- Carries 100 A, and faults up to 8 kA, from a cable lug to the cap of a drop-out fuse holder. It also latches the cap.
- Datum: the M10 frame bolt's centre, on the steel insert's face. "Down" is toward the cap, "out" away from the insulator.
- Cap: axis 113 mm out, nose 28.4 mm down when latched. The nose is an 8 mm flat, then a 30° cone to 20 mm.
- Cap force about 135 N, of which 124 N comes from a coil spring above, 17.4 mm inside.
- The contact yields 2.6 mm upward as the cap enters from outside, and follows it about 5.5 mm down on release.
- Insert: 5.5 mm holes at 8.5 mm in and out, 8 mm to opposite sides. Seen from above with out pointing up, the outer hole is on the left.
- A 5 mm rivet passes 23 mm out.
- Lug stud: M10, 48 mm up, under a plate whose underside is 21.9 mm in.
- Hood flanges stand 47 mm apart.
- Rain, ice, dirt. 20,000 a year.

One strip runs from the cap to the lug, so no current has to cross a bolted frame joint. It is hard copper, 36 × 1.9 mm, stamped in a progressive die and silver plated. Beside the bolt hole 25 × 1.9 = 47.5 mm² remains, which carries 2.1 A/mm².

The latch is a pressed socket, 17 mm across at the rim and 3.5 mm deep. Its 45° wall is steeper than the cap's 30° cone, so the cone bears on the rim all round and shares out a fault's current. The back of the socket forms a 16.8 mm boss that centres the spring.

From the insert the strip slopes down to the cap, which gives it length to flex. Beyond the socket its end rises 14 mm over 32 mm. The incoming cap runs under this lip and lifts the contact.

Two half-sheared pegs, 5 mm across and 1.1 mm high, locate the strip on the insert without a separate part.

CAD program (CadQuery, mm):

```python
"""Top contact, from the brief's datum: x runs down, z out."""

from math import cos, hypot, radians, sin
import cadquery as cq


def turned(point, angle, about=(0, 0)):
    """A point given from `about`, after turning the way the holder opens."""
    c, s = cos(radians(angle)), sin(radians(angle))
    return about[0] + point[0] * c + point[1] * s, about[1] - point[0] * s + point[1] * c


SOCKET_X = 240
INSERT_T = 12
BOLT_Z, BOLT_HOLE = 87, 11
PEGS = [(-8.5, -8), (8.5, 8)]  # z and y from the bolt; they line up the contact on the insert
PEG_D = 5
CONTACT_PEG_H = 1.1
BLADE_KNEE = 66
BLADE_L = 70
TILT = 20
BLADE_TIP = turned((0, BLADE_L), TILT, (0, BLADE_KNEE))
AXIS_Z = BLADE_TIP[1]
TUBE_Z = AXIS_Z + 200
TOP = (-SOCKET_X - INSERT_T / 2, AXIS_Z + BOLT_Z)  # the top insert's seat
CONTACT_T, CONTACT_W, CONTACT_R, CONTACT_DROP, CONTACT_KNEE = 1.9, 36, 3.5, 31, 49
SEAT_Z, BOSS_D, BOSS_H = TUBE_Z - TOP[1], 10, 3.5  # the cap's socket, and the bosses inside the spring's end coils
HOOD_T = 1.52
HOOD_X = -CONTACT_T - HOOD_T / 2
TOP_RIVET_Z = 23
RIVET_HOLE = 5.1
TERMINAL_T = 4.76
TERMINAL_NOSE = 13
TERMINAL_X = HOOD_X - (HOOD_T + TERMINAL_T) / 2
TOP_STUD = (-48, -19.5)
TOP_TERMINAL_PATH = [(-66, TOP_STUD[1]), (TERMINAL_X, TOP_STUD[1]), (TERMINAL_X, 46)]
PAD_Z = TOP_STUD[1] - (TERMINAL_T + CONTACT_T) / 2  # the contact runs on up the terminal, so the lug lies right on it
CONTACT_PATH = [(TOP_TERMINAL_PATH[0][0], PAD_Z)] + [(x - CONTACT_T / 2, z) for x, z in [
    (0, PAD_Z), (0, CONTACT_KNEE), (CONTACT_DROP, 95), (CONTACT_DROP, SEAT_Z + 13), (17, 158)]]


def strip(path, thick, radius, width, corners=(0, 0)):
    """A strip bent along a middle line, with corner radii at its two ends."""
    normals = []
    for (x0, z0), (x1, z1) in zip(path, path[1:]):
        length = hypot(x1 - x0, z1 - z0)
        normals.append(((z0 - z1) / length, (x1 - x0) / length))
    normals = [normals[0]] + normals + [normals[-1]]

    left, right, bends = [], [], []
    for (x, z), (ax, az), (bx, bz) in zip(path, normals, normals[1:]):
        k = thick / 2 / (1 + ax * bx + az * bz)
        dx, dz = k * (ax + bx), k * (az + bz)
        left.append((x + dx, z + dz))
        right.append((x - dx, z - dz))
        bends.append(ax * bz - az * bx)  # positive where the path turns left

    bent = cq.Workplane("XZ").polyline(left + right[::-1]).close().extrude(width / 2, both=True)
    for a, b, bend in list(zip(left, right, bends))[1:-1]:
        inner, outer = (a, b) if bend > 0 else (b, a)
        for (x, z), r in (inner, radius), (outer, radius + thick):
            bent = bent.edges("|Y").edges(cq.selectors.NearestToPointSelector((x, 0, z))).fillet(r)
    for (x, z), corner in zip((path[0], path[-1]), corners):
        if corner:
            bent = bent.edges(
                cq.selectors.NearestToPointSelector((x, -width / 2, z))
                + cq.selectors.NearestToPointSelector((x, width / 2, z))
            ).fillet(corner)
    return bent


def socket(x, d):
    """A cone that narrows toward -x from its foot at x."""
    return cq.Workplane(obj=cq.Solid.makeCone(
        d / 2 + BOSS_H, d / 2, BOSS_H, cq.Vector(x, 0, SEAT_Z), cq.Vector(-1, 0, 0)))


def pegs(x):
    return (
        cq.Workplane("YZ", origin=(x, 0, 0))
        .pushPoints([(y, z) for z, y in PEGS])
        .circle(PEG_D / 2)
        .extrude(CONTACT_PEG_H)
    )


contact = strip(CONTACT_PATH, CONTACT_T, CONTACT_R, CONTACT_W, (TERMINAL_NOSE, TERMINAL_NOSE))

# the cap's socket; its wall thins as it is stretched
contact = contact.union(socket(CONTACT_DROP - CONTACT_T, BOSS_D - 0.2)).cut(socket(CONTACT_DROP, BOSS_D))

# half-sheared pegs
contact = contact.union(pegs(0)).cut(pegs(-CONTACT_T))

# stud, bolt and rivet holes
contact = contact.cut(
    cq.Workplane("XY", origin=(TOP_STUD[0], 0, PAD_Z)).circle(BOLT_HOLE / 2).extrude(2 * CONTACT_T, both=True)
)
for z, d in (0, BOLT_HOLE), (TOP_RIVET_Z, RIVET_HOLE):
    contact = contact.cut(
        cq.Workplane("YZ", origin=(0, 0, z)).circle(d / 2).extrude(2 * CONTACT_T, both=True)
    )

result = contact
```
